The position sensor of a wing servo sits in a pocket and must stay seated through vibration and hard landings. Design what holds it down. Origin on the flat mounting face, at the case's centre; z out of the face; mm.

- Sensor: 8 across, centred at (8.4, 0). A boss of 1.6 diameter in the middle of its back stands 0.2 above the mounting face.
- Push wanted: 3 to 12 N, lasting.
- Fixing: two M1.6 screws, heads 2.7, at (−1.3, 2.3) and (1.9, 2.3).
- Keep clear of a motor of 10 diameter at (−8.3, 0), a circuit board whose near face is at y = −1.8, solder tags at y = 2.25 and above from x = 6.2 to 10.6, and the case wall at y = 4.4.
- Dry, some dust.
- 10,000 a year.

The boss stands 0.2 mm proud, so a flat leaf screwed to the face is bent by just that amount and needs no forming. I blank it from 0.3 mm hard 301 stainless strip, holes included, in one stroke.

The foot is 7 × 5.4 mm under both screws, and it stops 0.1 mm short of the motor. From it a tongue 2.4 mm wide reaches over the boss, between the solder tags and the board.

Along the tongue, the edge of the nearer screw head is 4.35 mm from the boss's near edge. Held right across there, the leaf would push as a cantilever with 3 × 190,000 × 0.0054 × 0.2 / 4.35³ = 7.5 N. But the head stands to one side and covers only 0.25 mm of the tongue's width, so the foot bends too and the push is less. Held across at the screw's centre instead, 5.7 mm away, it would be 3 × 190,000 × 0.0054 × 0.2 / 5.7³ = 3.3 N. I expect a push between the two, which is within the 3 to 12 N wanted but may lie near its lower end. The stress in the stiffer case is 1.5 × 190,000 × 0.3 × 0.2 / 4.35² = 900 MPa. That is high, and the reason for hard spring strip: annealed stainless would take a set and let go. The lasting push is to be tested. Corners are rounded 0.6 mm.

CAD program (CadQuery, mm):

```python
"""Retainer of the position sensor, a potentiometer. Two screws hold its foot flat on the mounting face; its tongue is a spring that presses on the boss in the middle of the sensor"""

import cadquery as cq

WIDTH = 30
OUTPUT_X = WIDTH / 2 - 6.6
SCREW_CLEARANCE = 1.7
POT_SCREW_PLACES = [(-1.3, 2.3), (1.9, 2.3)]
RETAINER_THICK, RETAINER_MARGIN, RETAINER_R, TONGUE_WIDTH = 0.3, 1.9, 0.6, 2.4


def retainer_corners():
    (first, y), (second, _) = POT_SCREW_PLACES
    left, right, far, side = first - RETAINER_MARGIN, second + RETAINER_MARGIN, y + RETAINER_MARGIN, TONGUE_WIDTH / 2
    return [(left, -side), (OUTPUT_X + side, -side), (OUTPUT_X + side, side), (right, side), (right, far), (left, far)]


result = (
    cq.Workplane("XY")
    .polyline(retainer_corners())
    .close()
    .extrude(RETAINER_THICK)
    .edges("|Z")
    .fillet(RETAINER_R - 1e-4)
    .cut(
        cq.Workplane("XY")
        .pushPoints(POT_SCREW_PLACES)
        .circle(SCREW_CLEARANCE / 2)
        .extrude(RETAINER_THICK)
    )
)
```
